A camera mast on a robot is clad by two half shells, glued on its middle plane; this is the right one. Datum is the mast's foot axis at table height. Inside runs a 12 mm steel tube, which carries the load and to which this half is glued: upright to a knee at z = 288.5, bent to a 45 mm radius, then forward, rising at 19 degrees. The tip's centre is 170 mm along from the knee, and the tube ends 30 mm short of it. The shells enter the body through a 23.3 mm hole at z = 150. At the tip's centre sits a camera, 8.5 mm square and 7 long with a 6 mm lens, looking square to the leg and downward. A window disc, 9 mm across and 1 thick, sits 9.5 mm from the leg's axis. A 2 mm lead follows the tube's inner side all the way. 20,000 right halves a year.

The tube carries the load, so the shell only has to cover, grip and hold the camera. ABS moulds the bent shape in one shot when the parting lies on the middle plane, and it glues well to its partner.

The outside is 23 mm, which leaves 0.15 mm all round in the body's hole, and ends in a ball at the tip. With a 2 mm wall the inside radius is 9.5 mm. That leaves 3.5 mm beside the tube for the 2 mm lead.

Six ribs, three on the upright and three on the forward leg, close on the tube with 0.1 mm of play and keep the shell centred. Each has a 2.6 mm notch for the lead. In the tip further ribs of the same thickness box in the camera's body, and one with a round opening steadies its lens. A boss below carries the window's seat, 9.2 mm wide. The foot starts at z = 146, 4 mm inside the body, so no edge shows.

All ribs are 1 mm thick at the parting and 1.2 mm at their deepest, 0.5 to 0.6 of the 2 mm wall that they meet, where 0.6 is the usual limit. Ribs of 1.4 to 1.6 mm would be 0.7 to 0.8 of it, and sink marks would be likely to show outside.

The model, in build123d:

```python
"""Mast right half."""

import functools
import math
from build123d import *

COVER = 2
LEAST_DRAFT = 0.6
RIB_ROOT = 0.5  # radius at the roots of ribs
MAST_D = 23
MAST_FOOT, MAST_KNEE, MAST_BEND, MAST_RISE, MAST_REACH = 146, 288.5, 45, 19, 170
MAST_RIBS = ((148, 200, 250), (130, 85, 36))  # heights, and distances from the tip
CORE_D = 12
EYE_BACK, EYE_D, EYE_SEAT = 0, 9, 9.5  # the camera's window, under the tip's centre, from where it sees the whole Go board past the robot's head
EYE_BODY, EYE_Z, EYE_LENS = 8.5, (-2, 5, 9), 6  # the camera: its square body; its back, front and the lens's end


def polygon(*points):
    return Face(Wire.make_polygon(points))


def turned(*points):
    """A section (radius, z), revolved about z."""
    return Solid.revolve(polygon(*[(r, 0, z) for r, z in points]), 360, Axis.Z)


def peg(d, z0, z1, slope=LEAST_DRAFT):
    """A boss or core pin of diameter d at its tip z1, thicker by its draft at its root z0."""
    return turned((0, z0), (d / 2 + abs(z1 - z0) * math.tan(math.radians(slope)), z0), (d / 2, z1), (0, z1))


def rod(d, z0, z1):
    return peg(d, z0, z1, 0)


def block(x0, x1, y0, y1, z0, z1):
    return Solid.make_box(x1 - x0, y1 - y0, z1 - z0, Plane((x0, y0, z0)))


def mast_station(back):
    """A place on the mast's forward leg, so far behind the tip's centre: z along the leg, y toward its underside."""
    way = Vector(0, -math.cos(math.radians(MAST_RISE)), math.sin(math.radians(MAST_RISE)))
    return Plane(Vector(0, 0, MAST_KNEE) + way * (MAST_REACH - back), x_dir=(-1, 0, 0), z_dir=way).location


def mast_rod(d, z0, back=0):
    with BuildPart() as part:
        with BuildLine():
            FilletPolyline((0, 0, z0), (0, 0, MAST_KNEE), mast_station(back).position, radius=MAST_BEND)
        with BuildSketch(Plane.XY.offset(z0)):
            Circle(d / 2)
        sweep()
    return part.part


@functools.cache
def mast_body(inset=0):
    r = MAST_D / 2 - inset
    with BuildPart() as body:
        add(mast_rod(2 * r, MAST_FOOT - bool(inset)))
        with Locations(mast_station(0)):
            Sphere(r, arc_size1=0, align=None)
    return body.part


ON_EYE = mast_station(EYE_BACK) * Rot(-90, 0, 0)  # z is the mast camera's line of sight


def eye_cuts():
    """Seat and aperture of the mast's window."""
    return [ON_EYE * rod(EYE_D + 0.2, EYE_SEAT, 13), ON_EYE * rod(6.5, 7, 10)]


@functools.cache
def make_mast_right():
    plate = Solid.extrude(polygon(*[(x, -12, z) for x, z in ((0, -0.5), (12, -0.626), (12, 0.626), (0, 0.5), (-12, 0.626), (-12, -0.626))]), (0, 24, 0))  # for ribs of at most 0.6 of the wall, against sink marks
    web, (back, front, _), half = plate & rod(MAST_D - COVER, -1, 1), EYE_Z, EYE_BODY / 2
    inside = mast_body(COVER / 2).split(Plane.YZ)  # what holds the camera ends in the middle of the wall
    with BuildPart() as cradle:  # the camera lies on one rib, between two more, and its lens passes a fourth
        add(Pos(0, 0, back - 0.6) * plate)
        add(Pos(0, 0, (back + front) / 2) * plate - block(-half - 0.05, half + 0.05, -12, 12, back, front))
        add(Pos(0, 0, front + 0.6) * plate - rod(EYE_LENS + 0.1, front - 1, front + 2))
        add(rod(EYE_D + 3, 8, 11))  # the window's boss
        add(block(-12, 12, -half - 0.6, half + 0.6, -12, 12), mode=Mode.INTERSECT)
    with BuildPart() as mast:
        add(mast_body())
        add(mast_body(COVER), mode=Mode.SUBTRACT)
        with Locations(*[Pos(0, 0, z) for z in MAST_RIBS[0]], *[mast_station(back) for back in MAST_RIBS[1]]):  # ribs close on the core, and are notched for the lead
            add(web - rod(CORE_D + 0.1, -1, 1) - block(-1.3, 1.3, -MAST_D, MAST_D, -1, 1))
        fillet(mast.edges(Select.NEW).filter_by(lambda edge: edge.length > 2), RIB_ROOT)
        split(bisect_by=Plane.YZ)
        add([mast_station(EYE_BACK + side * (half + 0.6)) * (plate - rod(5, -1, 1)) & inside for side in (-1, 1)])  # and on the camera
        fillet(mast.edges(Select.NEW).filter_by(lambda edge: edge.length > MAST_D - COVER), RIB_ROOT)
        add(ON_EYE * cradle.part & inside)
        add(eye_cuts(), mode=Mode.SUBTRACT)
    return mast.part


result = make_mast_right()
```
